A welded base frame stands on the floor and is lifted from the front by a fork truck. Between each fork pocket and the frame's cut-off corner, the lower front edge needs a member.

- Datum: the frame's centreline and the floor.
- Inner neighbour: a closing plate, 40 × 80 mm, whose outer face is 443 mm from the centreline and square to the front.
- Outer neighbour: a corner tube of 40 × 80 × 5 mm that runs off at 45°. The outer faces meet 655 mm from the centreline.
- Another 80 mm deep tube lies on top, from 80 mm above the floor.
- Load: up to 7.2 kN downward, half the loaded machine's weight, also where the floor is hollow beneath.
- Indoor use, painted with the frame.
- 80 a year.

The piece fills a gap between a square plate and a tube at 45°, and must stand 80 mm high. A length of the same 40 × 80 × 5 mm S235 tube as its neighbour does this with two saw cuts and no other work.

The inner end is square. The outer end is cut at 22.5°, half the change of direction, so both tubes show the same outline at the joint and the weld runs all round. The outer face is 655 − 443 = 212 mm long and the inner one 195 mm.

The inner end is free at the fork pocket, so if the floor is hollow beneath, the tube stands out about 204 mm from the corner tube. With all 7.2 kN at the free end, and no help from the tube on top, the bending moment is 1.47 kN m. The section modulus is 19,600 mm³, so the stress is 75 MPa, against a yield point of 235 MPa. A thinner wall would carry that too, but one stock section serves both pieces and gives equal walls at the weld.

CAD program (OpenSCAD, mm):

```openscad
// Foot stub, along X about its middle: the mitred end is at +X, the frame's outer face at -Y, and the floor at z = -40.

$fn = 96;

// Base tube section
w = 40;
h = 80;
wall = 5;
r = 7.5;

BASE_HALF = 825;
BASE_CUT = 170;
BASE_MID = w / 2;
POCKET_OUT = 440;
TUBE_CAP_T = 3;

// The stub runs from the pocket's cap to the mitre of the eight-sided base ring
mitre = 22.5;
length = BASE_HALF - BASE_CUT - BASE_MID * tan(mitre) - (POCKET_OUT + TUBE_CAP_T);

module rectangle_rounded(w, h, r) {
    offset(r) offset(delta = -r) square([w, h], center = true);
}

module tube_section() {
    difference() {
        rectangle_rounded(w, h, r);
        rectangle_rounded(w - 2 * wall, h - 2 * wall, r - wall);
    }
}

// Plan of the tube's ends: square at -X, mitred at +X
ends = [
    [-length / 2, w],
    [-length / 2, -w],
    [length / 2 + w * tan(mitre), -w],
    [length / 2 - w * tan(mitre), w]
];

intersection() {
    rotate([90, 0, 90])
        linear_extrude(length + 2 * w, center = true)
            tube_section();
    linear_extrude(2 * h, center = true)
        polygon(ends);
}
```
